This cell holds two fixed optics in a microscope objective: a rear doublet and a phase plate. Datum is its seat in the barrel, a shoulder round a 19.00 mm bore; positive is toward the specimen.

The doublet is 11.5 mm in diameter. Its flat front rim, outside a 9.6 mm clear face, lies at +7.4. The plate is 12.5 x 1 mm with its rear face at +20.

Behind the shoulder the barrel is threaded M21 x 0.5, and a ring with an 18 mm bore clamps the cell from there. A coil spring, 16.2 mm inside and 18 mm outside, stands on the cell at +4.5 and pushes back with 3.2 N. From +10.3 forward, a sliding cell with a 14.4 mm bore surrounds it. A screw in that cell's wall ends at radius 7.35, between +12 and +15. The next lens comes down to +22.2. Stray light must be absorbed. 1,500 a year.

Both optics must sit true to the 19 mm bore, so one turned piece of C360 brass carries them. The land is lapped to 18.99 mm and the cell is blackened. A 20 mm flange, 2 mm thick, meets the shoulder and gives the clamp ring a face to press on.

The doublet goes in from behind and lies with its flat rim on a ledge with a 10.2 mm opening. Its pocket is 11.54 mm, which leaves 0.02 mm of glue all round.

The front is a long 14 mm snout, 0.2 mm clear of the sliding bore on each side. It ends at +21.3, short of the next lens, and holds the plate in a 12.54 mm recess. The wall there is only 0.73 mm, but it carries nothing except the plate.

A 15.8 mm spigot, 1.5 mm long, centres the spring. Where the screw tip passes I neck the snout to 13.4 mm, so the gap is 0.65 mm instead of 0.35.

CAD program (CadQuery, mm):

```python
"""Rear cell. z = 0 is the rear face of its flange, 2 mm behind the shoulder that is the brief's datum; +z is toward the specimen.

FOLLOWER_Z, SLOT_Z, L4_Z, PLATE_Z, GUIDE_FROM and REAR_Z count from the barrel's rear end, 9 mm behind that shoulder.
"""

from math import copysign, sqrt
import cadquery as cq

LAPPED = 0.01
GLUE = 0.04
EDGE = 0.2
STROKE = 1  # of the sliding cell, toward the specimen
FOLLOWER_Z = 22
L4_D = 11.5
L4_Z = 14.5
L4_FRONT = -7
L4_CLEAR = 9.6
PLATE_D = 12.5
PLATE_Z = 29
GUIDE_D = 19
GUIDE_FROM = 9
SLOT_Z = FOLLOWER_Z + STROKE / 2
REAR_FLANGE_D, REAR_FLANGE = 20, 2
REAR_Z = GUIDE_FROM - REAR_FLANGE
REAR_L, REAR_LAND, REAR_MOUTH, REAR_MOUTH_L, LEDGE_D = 23.3, 6.5, 13, 5.5, 10.2
SPIGOT_D, SPIGOT_L, SNOUT_D, SNOUT_BORE, NECK_D, NECK_L = 15.8, 1.5, 14, 11.8, 13.4, 4


def sag(radius, d):
    """How far a lens face falls back from its vertex at diameter d; a hollow face rises."""
    return radius - copysign(sqrt(radius**2 - d**2 / 4), radius)


L4_SEAT = L4_Z - sag(L4_FRONT, L4_CLEAR) - REAR_Z  # the doublet goes in from behind, and lies on its ground flat
PLATE_SEAT, NECK_Z = PLATE_Z - REAR_Z, SLOT_Z - REAR_Z

# Outlines are (diameter, z)
REAR_OUT = [
    (REAR_FLANGE_D - 2 * EDGE, 0), (REAR_FLANGE_D, EDGE), (REAR_FLANGE_D, REAR_FLANGE), (GUIDE_D - LAPPED, REAR_FLANGE),
    (GUIDE_D - LAPPED, REAR_LAND - EDGE), (GUIDE_D - LAPPED - 2 * EDGE, REAR_LAND), (SPIGOT_D, REAR_LAND),
    (SPIGOT_D, REAR_LAND + SPIGOT_L), (SNOUT_D, REAR_LAND + 2 * SPIGOT_L),
    # clears the tip of the screw in the sliding cell's wall
    (SNOUT_D, NECK_Z - NECK_L / 2), (NECK_D, NECK_Z - NECK_L / 2),
    (NECK_D, NECK_Z + NECK_L / 2), (SNOUT_D, NECK_Z + NECK_L / 2),
    (SNOUT_D, REAR_L)]
REAR_IN = [
    (REAR_MOUTH, 0), (REAR_MOUTH, REAR_MOUTH_L), (L4_D + GLUE, REAR_MOUTH_L + 1), (L4_D + GLUE, L4_SEAT), (LEDGE_D, L4_SEAT),
    (LEDGE_D, L4_SEAT + 1), (SNOUT_BORE, NECK_Z + NECK_L), (SNOUT_BORE, PLATE_SEAT), (PLATE_D + GLUE, PLATE_SEAT), (PLATE_D + GLUE, REAR_L)]

cell = (
    cq.Workplane("XZ")
    .polyline([(d / 2, z) for d, z in REAR_OUT + REAR_IN[::-1]])
    .close()
    .revolve(360, (0, 0, 0), (0, 1, 0))
)

result = cell
```
